This is the fixed body of a robot joint reducer; 2,000 a year. Take z = 0 at the middle of the ring pins, with +z toward the motor.

- **Fixed link:** seats at z = 31 on a Ø135 h7 spigot, 5 high, with four Ø16 holes on Ø180, 37.5° from the long axis. The workshop must be able to force the joint off it.
- **Ring pins:** forty, Ø4, on a Ø120 circle, between z = ±16. Two lobed discs sweep to Ø120.4 inside them. All pin seats must agree closely with each other and with the bearings.
- **Bearings:** two steel cups, Ø125 x 13. One backs at z = -16, the other on a 2.6 spacer at z = 16. They must stay tight from 20 to 60 °C.
- **Seal:** Ø128 x 7, outer face at z = -37.

Loads are 1,030 N m, 18 kN across the output cup, 14 kN across the other and 3.9 kN thrust. Stay within 160 x 195 mm.

The cups must stay tight when warm, so the body should expand like steel. Ductile iron does, and it casts well round a core at this volume. The rim has 1° of draft.

The bolt circle would make a round flange about 210 wide, so the flange is a 140 x 173 rectangle, 15 thick. The body is Ø145 with two cast flats in line with the flange.

Pin seats that agree come from one tool. The land between the bearings is Ø121, just clear of the discs, and the groove floors lie on Ø124. The bearing seats are Ø124.96, so a single broach passes right through and cuts all forty grooves. The seats are then ground on a mandrel located in those grooves. They hold the cups 0.04 tight and leave a 5 mm wall under the spigot.

Tapered groove mouths on the motor side lead the pins in. Two M8 holes in the flange take jacking screws.

The model, in CadQuery:

```python
"""Housing."""

from math import cos, radians, sin, tan
import cadquery as cq

EDGE, SMALL_EDGE = 0.5, 0.3  # lead-in on bores and seats
DRAFT = 1
FLANGE_W, FLANGE_H, FLANGE_CORNER, FLANGE_BULGE_D, FLANGE_EDGE = 140, 173, 10, 142, 0.8
FLANGE_BACK, FLANGE_FRONT = 16, 31
SPIGOT_D, SPIGOT_TOP = 135, 36
BODY_D, BODY_END, BODY_ROOT_R = 145, -37, 1.2
MOUNT_HOLE_D, MOUNT_PCD, MOUNT_ANGLE = 16, 180, 37.5
JACK_THREAD, JACK_PCD, JACK_ANGLE = 8, 165, 25
SEAL_D, SEAL_W = 128, 7
PINS = 40
PIN_D = 4
PIN_PCD = 120
LAND_D, LAND_END, GROOVE_MOUTH_D, GROOVE_MOUTH_PCD = 121, 16, 4.9, 119.4
MAIN_D = 125
MAIN_TIGHT = 0.04  # N7
MAIN_SEAT_D = MAIN_D - MAIN_TIGHT


def polar(r, angle):
    return r * cos(radians(angle)), r * sin(radians(angle))


def circle_of(pcd, count, start=0):
    return [polar(pcd / 2, start + 360 * k / count) for k in range(count)]


PIN_PLACES = circle_of(PIN_PCD, PINS)
MOUNT_HOLES = circle_of(MOUNT_PCD, 2, 90 - MOUNT_ANGLE) + circle_of(MOUNT_PCD, 2, 90 + MOUNT_ANGLE)
JACK_HOLES = circle_of(JACK_PCD, 2, 90 + JACK_ANGLE)
GROOVE_MOUTHS = circle_of(GROOVE_MOUTH_PCD, PINS)


def turned(*points):
    """A round piece, from the (radius, z) corners of half its section."""
    return cq.Workplane("XZ").polyline(points).close().revolve(360, (0, 0, 0), (0, 1, 0))


def flange_block(depth):
    """The drafted flange outline, from the flange's front down."""
    outline = cq.Sketch().rect(FLANGE_W, FLANGE_H).vertices().fillet(FLANGE_CORNER)
    return cq.Workplane("XY", origin=(0, 0, FLANGE_FRONT)).placeSketch(outline).extrude(-depth, taper=DRAFT)


seal_seat, thick = BODY_END + SEAL_W, FLANGE_FRONT - FLANGE_BACK

# flange, as cast at its rim
flange = flange_block(thick).faces(">Z").edges().chamfer(FLANGE_EDGE)
bulge = turned(
    (0, FLANGE_BACK),
    (FLANGE_BULGE_D / 2 - thick * tan(radians(DRAFT)), FLANGE_BACK),
    (FLANGE_BULGE_D / 2, FLANGE_FRONT - FLANGE_EDGE),
    (FLANGE_BULGE_D / 2 - FLANGE_EDGE, FLANGE_FRONT),
    (0, FLANGE_FRONT),
)

# turned body, with the two flats that the casting leaves on it
body = (
    cq.Workplane("XZ")
    .moveTo(0, BODY_END)
    .lineTo(BODY_D / 2 - FLANGE_EDGE, BODY_END)
    .lineTo(BODY_D / 2, BODY_END + FLANGE_EDGE)
    .lineTo(BODY_D / 2, FLANGE_BACK - BODY_ROOT_R)
    .tangentArcPoint((BODY_D / 2 + BODY_ROOT_R, FLANGE_BACK), relative=False)
    .lineTo(BODY_D / 2 + 2 * BODY_ROOT_R, FLANGE_BACK)
    .lineTo(BODY_D / 2 + 2 * BODY_ROOT_R, FLANGE_BACK + 1)
    .lineTo(0, FLANGE_BACK + 1)
    .close()
    .revolve(360, (0, 0, 0), (0, 1, 0))
    .intersect(flange_block(FLANGE_FRONT - BODY_END + 1))
)

# spigot
spigot = turned(
    (0, FLANGE_FRONT),
    (SPIGOT_D / 2, FLANGE_FRONT),
    (SPIGOT_D / 2, SPIGOT_TOP - FLANGE_EDGE),
    (SPIGOT_D / 2 - FLANGE_EDGE, SPIGOT_TOP),
    (0, SPIGOT_TOP),
)

# seal seat, two bearing seats and the land between them
bore = turned(
    (0, BODY_END),
    (SEAL_D / 2 + EDGE, BODY_END),
    (SEAL_D / 2, BODY_END + EDGE),
    (SEAL_D / 2, seal_seat),
    (MAIN_SEAT_D / 2 + EDGE, seal_seat),
    (MAIN_SEAT_D / 2, seal_seat + EDGE),
    (MAIN_SEAT_D / 2, -LAND_END),
    (LAND_D / 2 + SMALL_EDGE, -LAND_END),
    (LAND_D / 2, -LAND_END + SMALL_EDGE),
    (LAND_D / 2, LAND_END - SMALL_EDGE),
    (LAND_D / 2 + SMALL_EDGE, LAND_END),
    (MAIN_SEAT_D / 2, LAND_END),
    (MAIN_SEAT_D / 2, SPIGOT_TOP - EDGE),
    (MAIN_SEAT_D / 2 + EDGE, SPIGOT_TOP),
    (0, SPIGOT_TOP),
)

# pin grooves in the land, with their countersunk mouths
pins = (
    cq.Workplane("XY", origin=(0, 0, -LAND_END))
    .pushPoints(PIN_PLACES)
    .circle(PIN_D / 2)
    .extrude(2 * LAND_END)
)
mouth = cq.Solid.makeCone(0, GROOVE_MOUTH_D / 2, GROOVE_MOUTH_D / 2)
mouths = (
    cq.Workplane("XY", origin=(0, 0, LAND_END - GROOVE_MOUTH_D / 2))
    .pushPoints(GROOVE_MOUTHS)
    .eachpoint(lambda loc: mouth.moved(loc), useLocalCoordinates=True)
)

housing = flange.union(bulge).union(body).union(spigot).cut(bore).cut(pins).cut(mouths)

# mounting and jacking holes, from the flange's front
housing = (
    housing.copyWorkplane(cq.Workplane("XY", origin=(0, 0, FLANGE_FRONT)))
    .pushPoints(MOUNT_HOLES)
    .cskHole(MOUNT_HOLE_D, MOUNT_HOLE_D + EDGE, 90)
    .pushPoints(JACK_HOLES)
    .hole(JACK_THREAD)
)

result = housing
```
